The outer half shell of a toy robot's right leg holds the gearbox and one end of the idler's pin. With x back from the pod's middle, y up from the floor and z outward from the seam, the inner half's outline is a round-ended track 109 × 57 mm centred at y = 32, under a leg up to y = 94; its 4.8 mm screw bosses end at z = -10 at (-37, 36), (-17, 22) and (37, 36), and its own screw enters at (15, 65). The gearbox's lugs seat at z = 0 at (2.1, 17.5) and (19.3, 44), the 20 mm idler turns at (-33, 10) on a 2 mm pin ending at z = 7.4, and a 30 mm drive wheel at (35, 15) lies inside z = -2.9. A trim cover seats at z = 20.5 with 4 mm pegs at (±27, 44) and end hooks at y = 32. The leg carries 4 N and must stop a backward tip within 10°; 100,000 a year.

I mould this half in ABS with 1.5 mm walls, open at the seam, so that everything inside is laid in from one side.

The three pod screws enter from outside, in wells that run 11 mm past the seam and centre on the inner half's bosses. The trim cover then hides their heads. Two posts ending at z = 0 take the gearbox, and a ribbed boss with a 2.15 mm bore takes the idler's pin, braced down to the sole.

The plain sole ends at x = 43.5, only 8.5 mm behind the drive axle, and would touch down at about 27° of lean, which is too late. Since the wheel stays 2.9 mm inside the seam, a fin 2 mm thick passes beside it and carries the sole, 2.5 mm off the floor, back to x = 54.5. It touches down at about 9° of lean.

The cover gets two 4.2 mm sockets and a slot at each end, the rear one with a notch for a blade to free the hook. Seven tread bars stand round the ends.

The model, in CadQuery:

```python
"""Right outer pod. Built with z outward from the seam, then mirrored: in the result, outward is -z."""

import math
import cadquery as cq

THIN = 1.5
RIB = 1.2
DRAFT = 1.0
PIN_DRAFT = 0.6
PLAY = 0.2
LEAD = 0.3
PILOT_D = 1.8
CLEAR_D = 2.6
BOSS_D = 4.8
WELL_D = 5.0
SMALL_BOSS_D = 4.2
SEAT, SPIGOT = 1.6, 1.0  # the floor under a screw's head; how far a boss stands in its well
POD_R, POD_SPAN, POD_MID, POD_EDGE = 28.5, 52, 32, 6
POD_DEPTH = 20.5
POD_END = (POD_SPAN / 2, POD_MID)
TREAD_ANGLES, TREAD_R, TREAD_L, TREAD_H = (-28, 2, 32, 62), 3.2, 19, 1.5
SOLE_Y, SOLE_L, SOLE_H, SOLE_LEAN, SOLE_DEPTH = 2.5, 87, 12, 25, 14
HEEL_X, HEEL_T, HEEL_R, HEEL_EDGE, HEEL_ANGLE = POD_SPAN / 2 + POD_R, 2, 1.5, 0.5, -20  # the sole runs on to the end of the pod
LEG_TOP, LEG_FOOT, LEG_LEAN, LEG_R, LEG_EDGE = 94, 52, 16, 9, 4
LEG_DEPTH, LEG_TILT, LEG_BLEND = 16, 6, 1.5
COVER_R = 21.5
COVER_PEGS, PEG_D, PEG_L, HOOK_W, HOOK_T, HOOK_L, BARB = [(27, 12), (-27, 12)], 4, 4.5, 6, 1.3, 10, 0.8
POD_SCREWS, POD_JOINT, LEG_SCREW = [(-37, 36), (-17, 22), (37, 36)], -10, (15, 65)
WHEEL_D = 30
WHEEL_W = 9
WHEEL_X = 35
IDLER_D = 20
IDLER_X = -33
IDLER_Z = -2.6
AXLE_D = 2
ARCH_TOP, IDLER_SLOT = 20.8, 18
GEARBOX_ANGLE = 147
GEARBOX_Z = -4.4
CASE_T = 1.4
CASE_Z = 3
CASE_LUGS = [(29, 15.8), (29, -15.8)]
IDLER_PIN_L = 20
RUNNING_D = AXLE_D + 0.15
SLIT = 1.2

WHEEL_AT = (WHEEL_X, WHEEL_D / 2)
IDLER_AT = (IDLER_X, IDLER_D / 2)


def polar(r, angle, about=(0, 0)):
    return (about[0] + r * math.cos(math.radians(angle)), about[1] + r * math.sin(math.radians(angle)))


def tan(angle):
    return math.tan(math.radians(angle))


def turned(profile, at):
    """A profile of (radius, z) turned about Z."""
    return cq.Workplane("XZ", origin=(*at, 0)).polyline(profile).close().revolve(360, (0, 0, 0), (0, 1, 0))


def flared(w, h, at, tip, root):
    """A rectangle at the tip, that widens by its draft toward the root."""
    more = 2 * (root - tip) * tan(PIN_DRAFT)
    base = cq.Plane(origin=(*at, root), xDir=(1, 0, 0), normal=(0, 0, -1))
    return cq.Workplane(base).rect(w + more, h + more).extrude(root - tip, taper=PIN_DRAFT)


def post(at, tip, root, d):
    """d across at its tip, and wider by its draft toward its root."""
    return turned([(0, tip), (d / 2, tip), (d / 2 + (root - tip) * tan(PIN_DRAFT), root), (0, root)], at)


def peg(at, tip, root, d):
    """A post with a lead-in."""
    return turned([(0, tip), (d / 2 - LEAD, tip), (d / 2, tip + LEAD), (d / 2 + (root - tip) * tan(PIN_DRAFT), root), (0, root)], at)


def bore(at, mouth, floor, d=PILOT_D, draft=PIN_DRAFT):
    """A hole with a lead-in: a straight seat, or the drafted pilot of a screw."""
    taper = (floor - mouth) * tan(draft)
    return turned([(0, mouth), (d / 2 + LEAD, mouth), (d / 2, mouth + LEAD), (d / 2 - taper, floor), (0, floor)], at)


def well_hole(at, joint, mouth):
    """The way of a screw: the seat of the other piece's boss, the clearance hole and the tube for the head."""
    seat, end = joint + SEAT, mouth + 1
    return turned(
        [
            (0, joint - SPIGOT),
            (BOSS_D / 2 + 0.2, joint - SPIGOT),
            (BOSS_D / 2 + 0.05, joint),
            (CLEAR_D / 2, joint),
            (CLEAR_D / 2, seat),
            (WELL_D / 2, seat),
            (WELL_D / 2 + (end - seat) * tan(PIN_DRAFT), end),
            (0, end),
        ],
        at,
    )


def in_pod(x, y):
    """A point of the gearbox, in the pod."""
    return polar(y, GEARBOX_ANGLE + 90, polar(x, GEARBOX_ANGLE, WHEEL_AT))


def pod_body(inset=0.0):
    """Half a pod with its sole and leg."""
    depth, top, r = POD_DEPTH - inset, POD_MID + POD_R, POD_R - inset
    track = (
        cq.Workplane(origin=(0, POD_MID, 0))
        .slot2D(POD_SPAN + 2 * r, 2 * r)
        .extrude(depth, taper=DRAFT)
        .faces(">Z")
        .edges()
        .fillet(POD_EDGE - inset)
    )

    heel = SOLE_L / 2 + SOLE_H * tan(SOLE_LEAN)
    sole = cq.Workplane().polyline(
        [(-SOLE_L / 2, SOLE_Y), (SOLE_L / 2, SOLE_Y), (heel, SOLE_Y + SOLE_H), (0, POD_MID), (-heel, SOLE_Y + SOLE_H)]
    ).close()
    if inset:
        sole = sole.offset2D(-inset, "intersection")
    sole = sole.extrude(SOLE_DEPTH - inset, taper=PIN_DRAFT)

    half = LEG_FOOT / 2 - inset / math.cos(math.radians(LEG_LEAN))
    flank = [(half - (y - top) * tan(LEG_LEAN), y) for y in (top - 2 * POD_EDGE + inset, LEG_TOP - inset)]
    outline = (
        cq.Sketch()
        .polygon([*flank, *[(-x, y) for x, y in flank[::-1]], flank[0]])
        .vertices(">Y")
        .fillet(LEG_R - inset)
    )
    cheek = cq.Plane(origin=(0, top, LEG_DEPTH - inset), xDir=(1, 0, 0), normal=(0, tan(LEG_TILT), 1))
    leg = (
        cq.Workplane()
        .placeSketch(outline)
        .extrude(30, taper=DRAFT)
        .cut(cq.Workplane(cheek).rect(200, 200).extrude(50))
        .faces(">Z")
        .edges("not <Y")
        .fillet(LEG_EDGE - inset)
    )

    trunk = track.union(leg)
    if not inset:  # the blend at the foot of the leg
        shells = [part.val().Shells()[0] for part in (track, leg)]

        def at_foot(edge):
            points = [cq.Vertex.makeVertex(*edge.positionAt(t).toTuple()) for t in (0.2, 0.8)]
            return edge.Center().z > 0.5 and all(s.distance(p) < 0.01 for s in shells for p in points)

        trunk = trunk.edges().filter(at_foot).fillet(LEG_BLEND)
    return trunk.union(sole)


def treads():
    """The drive wheel takes the place of the lowest one at the back"""
    section = (
        cq.Sketch()
        .polygon([(0, 0), (TREAD_R, 0), (TREAD_R - 0.2, TREAD_L / 2), (0, TREAD_L / 2), (0, 0)])
        .vertices(">(1,1,0)")
        .fillet(2.6)
    )
    bar = cq.Workplane("XZ").placeSketch(section).revolve(360, (0, 0, 0), (0, 1, 0))
    places = [polar(POD_R + TREAD_H - TREAD_R, angle, POD_END) for angle in TREAD_ANGLES]
    return [bar.translate((s * x, y, 0)) for x, y in places for s in (1, -1) if s < 0 or y > ARCH_TOP]


def heel_fin():
    """Beside the drive wheel. Driven against a wall, the robot rears onto it, and the wheels slip"""
    start = (WHEEL_X, SOLE_Y)
    outline = (
        cq.Sketch()
        .polygon([start, (HEEL_X, SOLE_Y), polar(POD_R - THIN / 2, HEEL_ANGLE, POD_END), POD_END, start])
        .vertices(">X")
        .fillet(HEEL_R)
    )
    return cq.Workplane().placeSketch(outline).extrude(HEEL_T, taper=PIN_DRAFT).faces(">Z").edges().fillet(HEEL_EDGE)


far, wall = POD_DEPTH + 15, POD_DEPTH - THIN
hub = IDLER_Z + WHEEL_W / 2 + PLAY
lug_z = GEARBOX_Z + CASE_Z + CASE_T
sockets = [(x, POD_MID + y) for x, y in COVER_PEGS]
lugs = [in_pod(*p) for p in CASE_LUGS]
edge, room = POD_SPAN / 2 + COVER_R + 0.15, HOOK_T + BARB + 0.6

pod = pod_body()
for feature in [*treads(), heel_fin()]:
    pod = pod.union(feature)
pod = pod.cut(pod_body(THIN))

# the idler lies across the seam
idler_slot = (
    cq.Workplane(origin=(IDLER_X, SOLE_Y + 1, 0))
    .rect(IDLER_SLOT, 6)
    .extrude(IDLER_Z + WHEEL_W / 2 + 0.8, taper=DRAFT)
)
pod = pod.cut(idler_slot)

# the tubes in which the screws' heads lie, under the wheel cover
for at in POD_SCREWS:
    pod = pod.union(post(at, POD_JOINT - SPIGOT, wall + 0.5, WELL_D + 2 * RIB))

# the idler's bearing is ribbed down to the sole
bosses = [post(IDLER_AT, hub, far, SMALL_BOSS_D)]
bosses += [flared(RIB, IDLER_AT[1], (IDLER_X, IDLER_AT[1] / 2), hub + 1, far)]
# the wheel cover's sockets and ledges, and the posts of the gearbox
bosses += [post(at, POD_DEPTH - PEG_L, far, PEG_D + 2 * RIB) for at in sockets]
bosses += [peg(at, lug_z, far, BOSS_D) for at in lugs] + [peg(LEG_SCREW, 0, far, BOSS_D)]
bosses += [flared(8, RIB, (s * (edge + 0.1 + 4), POD_MID + y), POD_DEPTH - HOOK_L, far) for s in (1, -1) for y in (2.2, -2.2)]

# bosses and ribs, ended in the wall
core = pod_body(THIN / 2)
for boss in bosses:
    pod = pod.union(core.intersect(boss))

holes = [bore(IDLER_AT, hub, IDLER_Z + IDLER_PIN_L / 2 + PLAY, RUNNING_D, 0)]
holes += [well_hole(at, POD_JOINT, POD_DEPTH) for at in POD_SCREWS]
socket_r, socket_z = (PEG_D + PLAY) / 2, POD_DEPTH - PEG_L
holes += [
    turned([(0, socket_z), (socket_r, socket_z), (socket_r, POD_DEPTH - LEAD), (socket_r + LEAD, POD_DEPTH), (0, POD_DEPTH)], at)
    for at in sockets
]
holes += [
    cq.Workplane(origin=(s * (edge - room / 2), POD_MID, wall - 0.5)).rect(room, HOOK_W + 2 * PLAY).extrude(far - wall + 0.5)
    for s in (1, -1)
]
holes += [cq.Workplane(origin=(edge, POD_MID, wall - 0.5)).rect(2 * SLIT, 2.6).extrude(far - wall + 0.5)]  # the notch for the blade
holes += [bore(at, lug_z, wall - 3) for at in lugs] + [bore(LEG_SCREW, 0, LEG_DEPTH - 3)]
for hole in holes:
    pod = pod.cut(hole)

result = pod.mirror("XY")
```
